The wire feeder of a welding robot rides above its elbow, on a laminate board that insulates it. We need the plate between board and arm. Datum: top of the arm's pads z 0; x forward from the elbow axis, y left; mm.

- **Arm:** four M8 threads at x 66 and 139, y ±34.
- **Board:** 315 × 242 × 10, lying on the plate, held from above by M6 at x 36 and 224, y −66 and 80. It has Ø16 openings over the M8 heads.
- **Live screws:** the feeder's own screws pass into the board at (90, 16), (110, 58), (110, 102), (196, 16) and (196, −46), and end 2 above its underside. Four more, at x 4 and 254, y −20 and 105, reach the underside; two, at (120.5, −100) and (159.5, −100), end 3 above it. Keep metal 7 away from them all sideways.
- **Feeder floor:** 10 above the plate; count it as live, like the screws.

The feeder weighs 9 kg, centred about 107 above the pads, and is thrown about with the arm. Weight here loads the shoulder. Yearly need: 1,000.

A flat plate spreads four close arm screws to the wider pattern of the board. It is 12 mm 6061-T6, laser cut, about 1 kg; steel of the same size would weigh nearly three times that.

It measures 220 × 173 mm, just enough to surround the M6 threads, which run through its full thickness. At rest with the arm hanging, the feeder's 88 N × 0.107 m = 9.4 N m puts only about 65 N on each M8. Thrown about at ten times its weight, the feeder pulls with 94 N m / 0.188 m = 500 N on the front pair of M6. That bends the strips beside the window, together 45 mm wide, to 500 N × 60 mm / 1,080 mm³ = 28 MPa, about a tenth of the alloy's yield, so stiffness sets the thickness.

Two Ø20 holes and a 46 × 128 mm window keep the metal away from four of the feeder's live screws; the other seven lie beyond the plate's edges. The window saves weight too.

The M8 screws sit in counterbores 3 mm deep and 18 wide, with washers. Their heads then end 3.4 mm under the feeder's floor. The plate is painted.

The part in FreeCAD (millimetres):

```python
"""Feeder plate. z runs from the forearm's roll axis, so the top of the arm's pads is at z 75."""

import FreeCAD as App
import Part
from FreeCAD import Vector


def grid(first, second):
    return [(a, b) for a in first for b in second]


ROLL_Z = 155
CLEAR = {3: 3.4, 4: 4.5, 5: 5.5, 6: 6.6, 8: 9, 10: 11, 12: 13, 16: 18}
FEEDER_PADS, FEEDER_PAD_TOP = (66, 139), ROLL_Z + 75
FEEDER_PAD_SCREWS = grid(FEEDER_PADS, (-34, 34))


def shifted(points, by):
    return [(a + by[0], b + by[1]) for a, b in points]


FEEDER_FLOOR = 97
FEEDER_PLATE = (20, -80, 240, 93, 15)
FEEDER_PLATE_THICK = 12
FEEDER_PLATE_Z = FEEDER_PAD_TOP - ROLL_Z
FEEDER_SCREW_SEAT = FEEDER_PLATE_Z + 9  # counterbored, for a washer under each head
INSULATOR_SCREWS = grid((36, 224), (-66, 80))
DRIVE_X = 150
DRIVE_SCREWS, VALVE_AT, VALVE_SCREWS = [(DRIVE_X - 60, 16), (DRIVE_X + 46, 16), (DRIVE_X + 46, -46)], (110, 80), grid([0], (-22, 22))
UNIT_SCREWS = DRIVE_SCREWS + shifted(VALVE_SCREWS, VALVE_AT)


def pad(start, end, a0, b0, a1, b1, r):
    """A block from z start to z end, its upright edges rounded."""
    box = Part.makeBox(a1 - a0, b1 - b0, end - start, Vector(a0, b0, start))
    upright = [e for e in box.Edges if e.BoundBox.ZLength > (end - start) / 2]
    return box.makeFillet(r, upright)


def pierce(start, end, d, points):
    return [Part.makeCylinder(d / 2, end - start, Vector(a, b, start)) for a, b in points]


def feeder_plate_cuts():
    top = FEEDER_PLATE_Z + FEEDER_PLATE_THICK
    return {"counterbores": pierce(FEEDER_SCREW_SEAT, top, 18, FEEDER_PAD_SCREWS),
            "screw holes": pierce(top - 13, top, CLEAR[8], FEEDER_PAD_SCREWS),
            "insulator threads": pierce(top - 14, top, 6, INSULATOR_SCREWS)}


plate = pad(FEEDER_PLATE_Z, FEEDER_PLATE_Z + FEEDER_PLATE_THICK, *FEEDER_PLATE)
# window and holes keep the plate clear of the feeder's screws
plate = plate.cut(pad(FEEDER_PLATE_Z, FEEDER_FLOOR, 164, -58, 210, 70, 10))
for hole in pierce(FEEDER_PLATE_Z, FEEDER_FLOOR, 20, [p for p in UNIT_SCREWS if p[0] < DRIVE_X and p[1] < VALVE_AT[1]]):
    plate = plate.cut(hole)
for cutters in feeder_plate_cuts().values():
    for cutter in cutters:
        plate = plate.cut(cutter)

result = plate.removeSplitter()
Part.show(result)
```
